Litter drops off a ramp onto the foot of a cleated belt in a beach robot. This part is the trough that the cleats scoop it out of. All places are from the belt's foot shaft.

- The cleats need a radius of 100, and the shaft can be shifted 5 either way to tension the belt.
- The ramp's end is 110 away, 31 degrees below the horizontal in front.
- The cleats travel forward underneath and then up the front, so the trough must reach behind the lowest point.
- Two side plates of 4 mm 5052 aluminium, inner faces 320 apart.
- Bottle caps, 26 mm and up, stay in; dry sand must fall out.
- A wedged stone can press with 160 N.
- Salt; five a year.

The cleats sweep an arc, so the trough is an arc too: 2 mm 5052 sheet, cut flat with its slots, then rolled and welded between the side plates. The alloy is the plates' own and stands up to salt.

The inner radius is 107. With the shaft shifted by 5, the cleats still have 2 mm. The front edge stops at 31 degrees below the horizontal, just inside the ramp's end, so litter drops over the joint instead of into it. The rear edge is 45 degrees below the horizontal behind, past the lowest point.

Sand leaves by five rows of 18 slots, each 5 wide and about 22 long. A cap can't pass. Bars of 11 mm remain between slots, with solid bands between the rows and at both ends, so the sheet stays stiff when a stone wedges. The slots' edges and the open ends are broken by 0.2, so that the paint holds.

The model, in build123d:

```python
"""Boot. The trough round the belt's foot, out of which the cleats scoop what falls off the ramp's end.

The foot shaft's axis is z. The model is turned so that the front edge, 31 degrees below the horizontal in the robot, lies on x;
from there the arc runs under the shaft to the rear edge.
"""

from build123d import *

EDGE_BREAK = 0.2  # brushed off the open cut edges of pieces too long to tumble
TENSION = 5
HEAD_IN = 160
CLEAT_R = 100
COWL_T = 2
BOOT_R, BOOT_ARC, BOOT_SLOTS = CLEAT_R + TENSION + 2, (225, 329), [(start, start + 12) for start in range(240, 305, 15)]
SIEVE_W, SIEVE_PITCH, SIEVE_SLOTS = 5, 16, 18
TIE_L = 2 * HEAD_IN


def rolled(radius, arc):
    with BuildSketch(Plane.XZ) as cut:
        with Locations((radius, 0)):
            Rectangle(COWL_T, TIE_L, align=(Align.MIN, Align.CENTER))
    revolve(cut.sketch, axis=Axis.Z, revolution_arc=arc[1] - arc[0])


with BuildPart() as boot:
    rolled(BOOT_R, BOOT_ARC)
    for start, end in BOOT_SLOTS:
        with BuildSketch(Plane.XZ.rotated((0, 0, BOOT_ARC[1] - end))):
            with Locations((BOOT_R, 0)):
                with GridLocations(0, SIEVE_PITCH, 1, SIEVE_SLOTS):
                    Rectangle(4 * COWL_T, SIEVE_W)
        revolve(axis=Axis.Z, revolution_arc=end - start, mode=Mode.SUBTRACT)
    chamfer(boot.faces().filter_by(GeomType.CYLINDER).edges().filter_by_position(Axis.Z, 1 - HEAD_IN, HEAD_IN - 1), EDGE_BREAK)

result = boot.part
```
